Design the rod that keeps a palletizing robot's wrist level. It joins two parallel pins 1,300 apart and only pulls or pushes, with up to 9 kN. Its ends swing through 136°.

The pins point at each other. Pin A stands on a face at z = 0 and points to +z; pin B stands on a face at z = 60 and points back. Measured from each pin's own face:
- a 50 x 7 shaft seal lies from 5 to 12;
- a pair of taper roller bearings, 55 outside, lies from 13 to 47;
- a cap with a 54.8 spigot seats at 59, held by four M5 screws on a 70 circle.

The bearings are pushed in from the cap's side. The machine works indoors in cardboard dust. 600 a year.

Both bearing pairs have their middle at z = 30, so the rod's body lies in that plane and the 9 kN runs straight through without bending it.

The body is about 42 x 36. At the 8 mm clamping hole in mid-length it bears some 8 MPa, and over 1,300 mm it would buckle only near 150 kN. Ductile iron is ample, and sand casting gives both eyes and the body in one piece, with the parting in the middle plane.

Each eye is 92 across, which leaves 8.5 mm of iron outside the M5 threads. The eyes are bored from opposite sides, as their caps face opposite ways: 55 down to a shoulder at 13 for the bearings, then 50 for the seal. A cast relief of 53 behind the seal's seat lets the tool run out.

The part in build123d (millimetres):

```python
"""Front rod. Heights here are 136 more than in the brief: pin A's face lies at z = 136, pin B's at 196."""

import math
from functools import cache
from types import SimpleNamespace as Sizes
from build123d import *

FOREARM = 1300
DRAFT, STOCK, LEAD_IN, RUN_OUT = 1.5, 4, 1, 2  # degrees on castings; machining stock; chamfer of seats; cast relief behind them
EDGE_BREAK = 0.5
CLAMP_HOLE = 8  # tapped through holes that hold a casting on the machine
PITCH = {3: 0.5, 4: 0.7, 5: 0.8, 6: 1, 8: 1.25, 10: 1.5, 12: 1.75, 16: 2, 20: 2.5, 24: 2, 30: 2}


def polar(radius, angle, centre=(0, 0)):
    return (centre[0] + radius * math.cos(math.radians(angle)), centre[1] + radius * math.sin(math.radians(angle)))


def ring(count, size, circle, start=0, thread=0):
    """A ring of screws: how many, their size, the pitch circle, the first one's angle, and how deep they are tapped."""
    return Sizes(count=count, size=size, circle=circle, start=start, thread=thread)


def spots(bolts, centre=(0, 0)):
    return [polar(bolts.circle / 2, bolts.start + 360 * k / bolts.count, centre) for k in range(bolts.count)]


def eye(x, y, radius):
    """In an outline: an arc about this centre. A plain (x, y, radius) is a rounded corner."""
    return (x, y, radius, "centre")


def oblong(x0, x1, y0, y1, radius):
    return [(x0, y0, radius), (x1, y0, radius), (x1, y1, radius), (x0, y1, radius)]


def turned_by(angle, corners, centre=(0, 0)):
    return [(*polar(c[1], angle + 90, polar(c[0], angle, centre)), *c[2:]) for c in corners]


LINK_PIVOT = Sizes(shaft=40, outer=68, width=19, land=50, seal=8, seal_seat=65, step=0, tongue=35, ear_in=39, bearing=57, ear=86, cap=98, cap_thick=9, bolts=ring(4, 5, 83, 45, 11))
WRIST_PIVOT = Sizes(shaft=70, outer=100, width=20, land=80, seal=8, seal_seat=95, step=45, tongue=120, ear_in=125, bearing=172, ear=205, cap=145, cap_thick=12, bolts=ring(6, 6, 124, 0, 14), bore=50)
ELBOW_PIVOT = Sizes(shaft=90, outer=125, width=23, land=100, seal=12, seal_seat=120, step=45, tongue=85, ear_in=90, bearing=130, ear=166, cap=170, cap_thick=12, bolts=ring(6, 6, 148, 0, 14), bore=66)
for pivot in (LINK_PIVOT, WRIST_PIVOT, ELBOW_PIVOT):
    pivot.near_seat, pivot.far_seat, pivot.seal_floor = pivot.shaft + 2, pivot.shaft + 4, pivot.bearing - 4 - pivot.seal
ROD_PIVOT = Sizes(shaft=30, outer=55, width=17, land=38, seal=7, seal_seat=50, ear_in=3, bearing=13, ear=59, cap=84, cap_thick=8, bolts=ring(4, 5, 70, 45, 12),
                  flange=62, pilot=8, relief=12, stud=24, stud_end=43, thread=25, nut=(38, 7), eye=46)
for pivot, rows in ((LINK_PIVOT, 1), (WRIST_PIVOT, 1), (ELBOW_PIVOT, 1), (ROD_PIVOT, 2)):
    pivot.cup = pivot.bearing + rows * pivot.width
    pivot.cap_bore = round(pivot.outer - 0.29 * (pivot.outer - pivot.shaft))
ROD_MIDDLE = ROD_PIVOT.bearing + ROD_PIVOT.width
LEVER_FACE = 136
FRONT_ROD_MID, FRONT_HOST = LEVER_FACE + ROD_MIDDLE, LEVER_FACE + 2 * ROD_MIDDLE
FRONT_ROD_CLAMPS = [(x, 0) for x in (90, FOREARM / 2, FOREARM - 90)]
GATE_PAD = 1.5


def gate(at, angle, parting, wide, high):
    return Sizes(at=at, angle=angle, parting=parting, wide=wide, high=high)


FRONT_ROD_GATE = gate((FOREARM + ROD_PIVOT.eye, 0), 0, FRONT_ROD_MID, 30, 26)


def near(x, y, z):
    """A face that looks along +Z."""
    return Plane((x, y, z), (1, 0, 0), (0, 0, 1))


def far(x, y, z):
    """A face that looks along -Z."""
    return Plane((x, y, z), (1, 0, 0), (0, 0, -1))


def outline(corners, inset=0, plane=Plane.XY):
    """The face inside corners and eyes, listed anticlockwise, with tangents between them."""
    nodes = [(Vector(c[0], c[1]), c[2] if len(c) > 3 else 0) for c in corners]
    normals = [math.atan2((q - p).Y, (q - p).X) - math.acos((r - s) / (q - p).length) for (p, r), (q, s) in zip(nodes, nodes[1:] + nodes[:1])]
    arcs = []
    for k, (centre, radius) in enumerate(nodes):
        turn = (normals[k] - normals[k - 1]) % math.tau
        if not radius and turn > math.pi:
            turn -= math.tau
        ways = [Vector(math.cos(a), math.sin(a)) for a in (normals[k - 1], normals[k - 1] + turn / 2, normals[k])]
        if radius:
            radius -= inset
        else:
            radius = max(corners[k][2] - inset, 3) if turn > 0 else -corners[k][2] - inset
            centre -= ways[1] * (radius + inset) / math.cos(turn / 2)
        arcs.append([plane.from_local_coords(centre + way * radius) for way in ways])
    edges = [edge for arc, after in zip(arcs, arcs[1:] + arcs[:1]) for edge in (Edge.make_three_point_arc(*arc), Edge.make_line(arc[2], after[0]))]
    return Face(Wire(edges))


def slab(corners, z0, z1, parting, edge=0, inset=0, draft=DRAFT):
    """An outline drawn both ways from the parting with draft, its outer edges rounded."""
    face = outline(corners, inset, Plane.XY.offset(parting))
    with BuildPart() as body:
        if z0 < parting:
            extrude(face, parting - z0, taper=draft)
            mirror(about=Plane.XY.offset(parting), mode=Mode.REPLACE)
        if z1 > parting:
            extrude(face, z1 - parting, taper=draft)
        if edge:
            ends = body.edges().group_by(Axis.Z)
            fillet([*(ends[0] if z0 < parting else []), *(ends[-1] if z1 > parting else [])], edge)
    return body.part


def revolved(profile):
    """A solid of revolution about Z from (diameter, z), (diameter, z, chamfer) and filleted corners."""
    with BuildPart() as body:
        with BuildSketch(Plane.XZ) as section:
            with BuildLine():
                Polyline(*chamfered([p[:2] if len(p) > 3 else p for p in profile]), close=True)
            make_face()
            for diameter, z, radius, _ in (p for p in profile if len(p) > 3):
                fillet(section.vertices().sort_by_distance((diameter / 2, z, 0))[0], radius)
        revolve(axis=Axis.Z)
    return body.part


def chamfered(profile):
    """The (radius, z) points of a turned profile."""
    corners, points = [Vector(p[0] / 2, p[1]) for p in profile], []
    for k, corner in enumerate(corners):
        sides = (corners[k - 1], corners[(k + 1) % len(corners)])
        points += [corner + (side - corner).normalized() * profile[k][2] for side in sides] if len(profile[k]) > 2 else [corner]
    return [(p.X, p.Y) for p in points]


def boss(x, y, diameter, z0, z1, parting):
    """A round boss with draft; the diameter holds at its narrowest end."""
    slope = 2 * math.tan(math.radians(DRAFT))
    widest = diameter + slope * max(z1 - parting, parting - z0)
    return Pos(x, y) * revolved([(0, z0), *((widest - slope * abs(z - parting), z) for z in sorted({z0, parting, z1})), (0, z1)])


def rod(plane, diameter, z0, z1):
    return Solid.make_cylinder(diameter / 2, z1 - z0, plane.offset(z0))


def cut(*tools):
    add(list(tools), mode=Mode.SUBTRACT)


def spot_face(plane, diameter, stock=STOCK):
    cut(rod(plane, diameter, 0, stock + 1))


def bore(plane, diameter, depth, lead=LEAD_IN):
    cut(plane.location * revolved([(0, -depth), (diameter, -depth), (diameter, -lead), (diameter + 2 * lead + 0.2, 0.1), (0, 0.1)]))


def face_at(shape, plane):
    """The flat face in this plane whose middle is nearest its origin."""
    level = [face for face in shape.faces().filter_by(plane) if abs(plane.to_local_coords(face.center()).Z) < 0.01]
    return min(level, key=lambda face: (face.center() - plane.origin).length)


def break_edges(body, *planes):
    """Chamfers the outline of the cut face in each plane."""
    chamfer([edge for plane in planes for edge in face_at(body.part, plane).outer_wire().edges()], EDGE_BREAK)


def drilled(plane, points, diameter, depth, over=0):
    cut(*(plane.location * Pos(*p) * rod(Plane.XY, diameter, -depth, over) for p in points))


def tap_drill(size):
    return round(size - PITCH[size], 1)


def drill_depth(size, thread):
    return thread + 2.5 * PITCH[size]


def tapped(plane, points, size, thread):
    """Blind holes: the thread at its major diameter, the drilled end and the drill's point below it."""
    core, deep = tap_drill(size), drill_depth(size, thread)
    hole = revolved([(0, -deep - 0.18 * core), (core, -deep), (core, -thread), (size, -thread), (size, 0.5), (0, 0.5)])
    cut(*(plane.location * Pos(*p) * hole for p in points))


def tapped_ring(plane, bolts):
    tapped(plane, spots(bolts), bolts.size, bolts.thread)


def clamp_holes(points, plane=Plane.XY):
    drilled(plane, points, CLAMP_HOLE, 400, over=400)


def runner(inlet, length, inward=7):
    """A runner in the parting, from just inside the casting's edge outward."""
    return slab(turned_by(inlet.angle, oblong(-inward, length, -inlet.wide / 2, inlet.wide / 2, 3), inlet.at), inlet.parting - inlet.high / 2, inlet.parting + inlet.high / 2, inlet.parting)


def gate_pad(inlet):
    return runner(inlet, 12).split(Plane((*polar(GATE_PAD, inlet.angle, inlet.at), 0), z_dir=(*polar(1, inlet.angle), 0)), Keep.BOTTOM)


def relieved_core(x, y, seat, face, top):
    """The core of a through bore; its foot leaves a relief in which the tool runs out."""
    return Pos(x, y) * revolved([(0, face - 25), (seat + 3, face - 25), (seat + 3, face + RUN_OUT), (seat - 2 * STOCK, face + RUN_OUT), (seat - 2 * STOCK, top + 30), (0, top + 30)])


def eye_core(collar):
    return collar.location * relieved_core(0, 0, ROD_PIVOT.seal_seat, ROD_PIVOT.ear_in, ROD_PIVOT.ear)


def rod_eye(collar):
    """The eye that turns on a pin which stands on this face."""
    face = collar.offset(ROD_PIVOT.ear)
    spot_face(face, 112)
    bore(face, ROD_PIVOT.outer, ROD_PIVOT.ear - ROD_PIVOT.bearing)
    drilled(face, [(0, 0)], ROD_PIVOT.seal_seat, ROD_PIVOT.ear)
    tapped_ring(face, ROD_PIVOT.bolts)


def rod_side(length, half):
    return [eye(0, 0, ROD_PIVOT.eye - 6), (110, -half, 200), (length - 110, -half, 200), eye(length, 0, ROD_PIVOT.eye - 6), (length - 110, half, 200), (110, half, 200)]


FRONT_COLLARS = [near(0, 0, LEVER_FACE), far(FOREARM, 0, FRONT_HOST)]


@cache
def front_rod_skin():
    with BuildPart() as skin:
        add(slab(rod_side(FOREARM, 21), FRONT_ROD_MID - 18, FRONT_ROD_MID + 18, FRONT_ROD_MID, 7))
        add(boss(0, 0, 2 * ROD_PIVOT.eye, LEVER_FACE + ROD_PIVOT.ear_in, LEVER_FACE + ROD_PIVOT.ear + STOCK, FRONT_ROD_MID))
        add(boss(FOREARM, 0, 2 * ROD_PIVOT.eye, FRONT_HOST - ROD_PIVOT.ear - STOCK, FRONT_HOST - ROD_PIVOT.ear_in, FRONT_ROD_MID))
    return skin.part


with BuildPart() as link:
    add([front_rod_skin(), gate_pad(FRONT_ROD_GATE)])
    for collar in FRONT_COLLARS:
        cut(eye_core(collar))
        rod_eye(collar)
        break_edges(link, collar.offset(ROD_PIVOT.ear))
    clamp_holes(FRONT_ROD_CLAMPS)

result = link.part
```
